Rain must not get past the upright edges of a street charger's four panels, which stand in grooves in its posts, so each edge needs a seal: 12,000 a year, for IP54 at -25 to +40 °C. The groove is 4.1 mm wide and 7 mm deep from its mouth; a 2 mm panel reaches 6 mm into it along the outer wall, which leaves about 2 mm behind, and a nib on the inner wall, 1.5 mm long and 0.6 mm high, narrows the mouth. The seal is pushed in by hand from inside once the panel stands and before the upper plate goes on, runs between two plates 1,279 mm apart, and must also close the 1.5 mm gaps between the posts and the ends of the gaskets at the panel's foot and top.

One section along 1,285 mm, 12,000 times a year, is work for extrusion. Closed-cell EPDM foam suits it: it takes up no water and gives way under a thumb.

- **Leg:** 3 mm thick, squeezed to about 2 mm behind the panel. That third of squeeze seals, and presses the panel against the groove's outer wall. It goes 5.5 mm deep and tapers at the tip, so that it finds its way in.
- **Shoulder:** it starts 1.6 mm from the mouth, just behind the 1.5 mm nib, and snaps in there. No glue is needed.
- **Head:** 4.5 mm wide, it laps the post beside the groove and stops the seal at the right depth. It stands 2 mm out of the mouth, so gaskets that end 1.5 mm from the post press 0.5 mm into it and leave no gap beside them.

To close the corners, the seal is cut to 1,285 ± 3 mm. At 1,279 mm it would be just as long as the space between the plates, so nothing would press its ends on them, and a piece cut 3 mm short would leave a 3 mm hole for the rain. Both ends are pushed in first, the lower one hard on its plate and the upper one 2 mm above the end of the post, and the rest is worked in between them. Of the 3 to 9 mm of extra length, 1 to 7 mm thus presses the lower end on its plate, and the upper plate presses the other 2 mm down when it goes on.

The part in OpenSCAD (millimetres):

```openscad
// Panel seal.

$fn = 96;

MAT_T = 3;
BASE_T = 8;
FOOT_Z = MAT_T + BASE_T;
POST_TOP = 1290;
// the seal behind each panel's edge
WEDGE_T = 3;
WEDGE_FITTED = 2;
WEDGE_DEPTH = 5.5;
WEDGE_HEAD = 2;
WEDGE_HEAD_R = 1;
WEDGE_NIB = [1.5, 0.6];  // long and high, in the groove's mouth: the seal's shoulder snaps in behind it
WEDGE_SPARE = 6;  // +- 3: so much longer than the space between the plates, which press on its ends
WEDGE_L = POST_TOP - FOOT_Z + WEDGE_SPARE;  // as cut

// Points of a quarter circle, counterclockwise from the angle start.
function quarter(centre, r, start) =
    [for (i = [0 : $fn / 4]) let (a = start + i * 360 / $fn) centre + r * [cos(a), sin(a)]];

// x runs from the groove's mouth to its floor, y from the panel's back to the groove's wall.
module wedge_section() {
    press = (WEDGE_T - WEDGE_FITTED) / 2;
    shoulder = WEDGE_NIB[0] + 0.1;
    neck = WEDGE_FITTED - WEDGE_NIB[1];
    r = WEDGE_HEAD_R;
    polygon(concat(
        quarter([-WEDGE_HEAD + r, -press + r], r, 180),
        [
            [WEDGE_DEPTH - 1.5, -press],
            [WEDGE_DEPTH, 0.3],
            [WEDGE_DEPTH, neck],
            [WEDGE_DEPTH - 2.5, WEDGE_T - press],
            [shoulder, WEDGE_T - press],
            [shoulder, neck],
            [0, neck],
            [0, WEDGE_T + 1]
        ],
        quarter([-WEDGE_HEAD + r, WEDGE_T + 1 - r], r, 90)
    ));
}

module seal() {
    linear_extrude(height = WEDGE_L, center = true)
        wedge_section();
}

seal();
```
